Inside a steel ball-guide carriage the unloaded balls travel back through a plain drilled bore, 9 mm in diameter and 90 long. Line that bore so that the ball chain runs quietly and cannot twist.

The chain has 5 mm balls, with a thin band along each of two opposite sides: 0.5 mm thick, 6.6 mm over both. The bands must keep their direction into the turns. At each end a moulded cap has a socket 2 mm deep, 9 mm round with two flats 7.6 mm apart, parallel to the plane of the bands; the liner's ends also locate these caps. Grease enters through a hole in the side of the bore, facing one flat, near mid-length, and must reach both ends. The chain moves at up to 1.75 m/s. Yearly need: 2,000.

The section is the same from end to end, so this is an extruded acetal profile, sawn to 93.5 ± 0.1 mm. Acetal slides well on steel and resin. The length puts 1.75 mm out of the carriage at each end, to enter the caps' sockets and centre them. Bore and sockets together are 90 + 2 × 2 = 94 mm long, which leaves 0.4 to 0.6 mm of end play. A tube of the full 94 mm would have none: sawn 0.2 mm too long, it would hold the caps off the carriage, and so would warming by 40 K, which lengthens acetal nearly 0.4 mm more than the steel. The end play takes up that growth even in the longest tube.

Inside, a 5.4 mm way gives the balls 0.4 mm of play. Two slots, 1 mm wide and 7.1 mm over both, guide the bands.

Outside it measures at most 8.95 mm, with flats at most 7.55 mm apart. That is only 0.05 mm less than the bore and the sockets, while an extruded profile commonly varies by 0.1 mm or more either way, so with the usual limits some tubes would jam. Both sizes are therefore ordered as upper limits, with 0.1 mm allowed below them, from an extruder who calibrates the outside. The model below is drawn at the upper limits. The flats do two jobs. In the sockets they stop the tube from turning, so the slots stay in line with the turns. In the round bore each leaves a gap about 0.7 mm deep, and grease runs along it from the side hole to both ends.

The thinnest wall is 0.9 mm, behind the slots.

CAD program (build123d, mm):

```python
"""Return tube. Lines a return bore from end to end, with slots for the ball chain's bands."""

from build123d import *

BALL_WAY = 5.4
BAND_WAY = (1, 7.1)
TUBE_D, TUBE_FLATS, TUBE_OUT, RETURN_PLAY = 9, 7.6, 2, 0.05  # the return tubes stand out of the slider and pilot the caps; grease runs along a flat
SLIDER_X = 45
END_PLAY = 0.25  # left in each cap's socket; sawn to 93.5 +/- 0.1, a long or warm tube never holds the caps off the slider


def tube_outline(play):
    """The return tube's outside, with its two flats."""
    with BuildSketch() as outline:
        Circle((TUBE_D + play) / 2)
        Rectangle(TUBE_FLATS + play, 2 * TUBE_D, mode=Mode.INTERSECT)
    return outline.sketch


def tube_section():
    outline = tube_outline(-RETURN_PLAY)  # upper limits: 8.95 and 7.55, each +0 / -0.1
    with BuildSketch() as section:
        add(outline)
        Circle(BALL_WAY / 2, mode=Mode.SUBTRACT)
        Rectangle(*BAND_WAY, mode=Mode.SUBTRACT)
    return section.sketch


with BuildPart() as tube:
    extrude(Plane.YZ * tube_section(), amount=SLIDER_X + TUBE_OUT - END_PLAY, both=True)

result = tube.part
```
